The front of a laboratory heater's round housing needs a coloured, wipeable face behind its controls, 8,000 a year. It goes on a painted steel wall of Ø197.4 that rises straight from 23 mm above the bench; from 79.5 up, the skirt of the housing's upper shell covers it. At height 51.5, a control bush with a Ø13 washer sits at the centre and must clamp on the wall itself, while lamps with Ø10 threads and Ø14 bezels sit 29° to either side; cleaning is with water or 70 % ethanol.

A thin film bends to the wall and needs no tool beyond a steel-rule die, so I use 0.4 mm polyester, which stands up to ethanol, held by adhesive.

It covers 118° of the wall, about 204 mm along the curve, and runs from height 27 to 75.5. That leaves 4 mm to the bend at the wall's foot and 4 mm to the skirt, so the film curves in one direction only, and its edges don't lift over the bend or meet the skirt. The corners are rounded to R3, because a sharp corner peels first when wiped.

The centre hole is Ø14, so the Ø13 washer clamps on steel; film under it could creep and loosen a control that is turned every day. The lamp holes are Ø11.5: 0.75 mm clear of the thread all round, and covered by 1.25 mm of bezel, which can bear on the film because nobody turns a lamp.

CAD program (build123d, mm):

```python
"""Overlay."""

from build123d import *

PAN_R = 98.7
FILM, PANEL_ARC, PANEL_Z0, PANEL_Z1, PANEL_CORNER = 0.4, 118, 27, 75.5, 3
CONTROL_Z, LAMP_BEARINGS = 51.5, (-29, 29)
LAMP_THREAD = 10
BUSH_WASHER_D = 13


def radial(bearing, r, z):
    """A place on a wall: its z points outward, its y up."""
    return Rot(Z=bearing) * Pos(0, -r, z) * Rot(X=90)


PANEL_HOLES = [*((b, CONTROL_Z, LAMP_THREAD + 1.5) for b in LAMP_BEARINGS), (0, CONTROL_Z, BUSH_WASHER_D + 1)]


def wall_punches(holes):
    return [radial(b, PAN_R, z) * Cylinder(d / 2, 8, mode=Mode.PRIVATE) for b, z, d in holes]


with BuildPart() as overlay:
    with BuildSketch(Plane.XZ.rotated((0, 0, -90 - PANEL_ARC / 2))):
        with Locations((PAN_R, PANEL_Z0)):
            Rectangle(FILM, PANEL_Z1 - PANEL_Z0, align=Align.MIN)
    revolve(axis=Axis.Z, revolution_arc=PANEL_ARC)
    fillet(overlay.edges().sort_by(SortBy.LENGTH)[:4], PANEL_CORNER)
    add(wall_punches(PANEL_HOLES), mode=Mode.SUBTRACT)

result = overlay.part
```
